A robot's lower arm needs a last stop at its shoulder, for when the control fails. This part stands out of the arm and runs against iron lugs on the turret.

- It sits in a cast aluminium boss, 205 mm from the shoulder axis and parallel to it. The bore is 50 H7 and may be up to 95 mm deep.
- A bought urethane sleeve goes over the free end and is glued to it: 50 mm bore, 74 mm outside, 64 mm long, resting on the boss face.
- The lugs touch the sleeve from 43 mm out from the boss face to its end.
- The drive can push with 11,000 N m at the shoulder.
- The aluminium should see no more than about 150 MPa.
- It must not work loose. Dusty hall, 400 a year.

The drive's 11,000 N m at 205 mm is 54 kN, centred about 53 mm out from the boss. On a 50 mm section that bends with 2.9 kN m, or 234 MPa. I take 42CrMo4, hardened and tempered, which carries this with a good margin.

The soft side is the aluminium. With a seat 84 mm deep, the pressure at its mouth comes to about 100 MPa; at 50 mm deep it would pass 200. So more than half of the 148 mm length is buried.

It is a plain cylinder but for one flat, faced, chamfered 1 mm at both ends and ground to 50.06 mm. That presses it into the H7 bore without a screw or a shoulder, and the sleeve still slides over the same diameter. The free end stops level with the sleeve, 64 mm out.

The flat is the way out for the air. The bore is blind, and so tight a pin without a flat shuts the air in beneath it, which can hold it off the floor or push it back out. The flat is 0.5 mm deep and runs from the buried end 86 mm along, so that it just clears the mouth. It goes toward the shoulder axis, where the lugs' push doesn't bear, and the sleeve goes on afterwards.

CAD program (CadQuery, mm):

```python
"""Stop pin."""

import cadquery as cq

STOP_PIN_D = 50
STOP_PIN_SEAT = 84
STOP_BUFFER = (74, STOP_PIN_D, 64)  # a urethane sleeve: outside, bore, length
# A flat lets the air out of the blind bore. It ends just past the mouth, and faces the shoulder axis
VENT_DEPTH, VENT_LENGTH, VENT_ANGLE = 0.5, STOP_PIN_SEAT + 2, -66


def stop_pin(d, top, seat):
    """A pin that is pressed to the floor of its seat."""
    r = d / 2 + 0.03
    return (
        cq.Workplane("XY", origin=(0, 0, -seat))
        .circle(r)
        .extrude(seat + top)
        .faces("<Z or >Z")
        .edges()
        .chamfer(1)
    )


vent = (
    cq.Workplane("XY")
    .box(2, 20, VENT_LENGTH, centered=(False, True, False))
    .translate((STOP_PIN_D / 2 + 0.03 - VENT_DEPTH, 0, -STOP_PIN_SEAT))
    .rotate((0, 0, 0), (0, 0, 1), VENT_ANGLE)
)

pin = stop_pin(*STOP_BUFFER[1:], STOP_PIN_SEAT).cut(vent)

result = pin
```
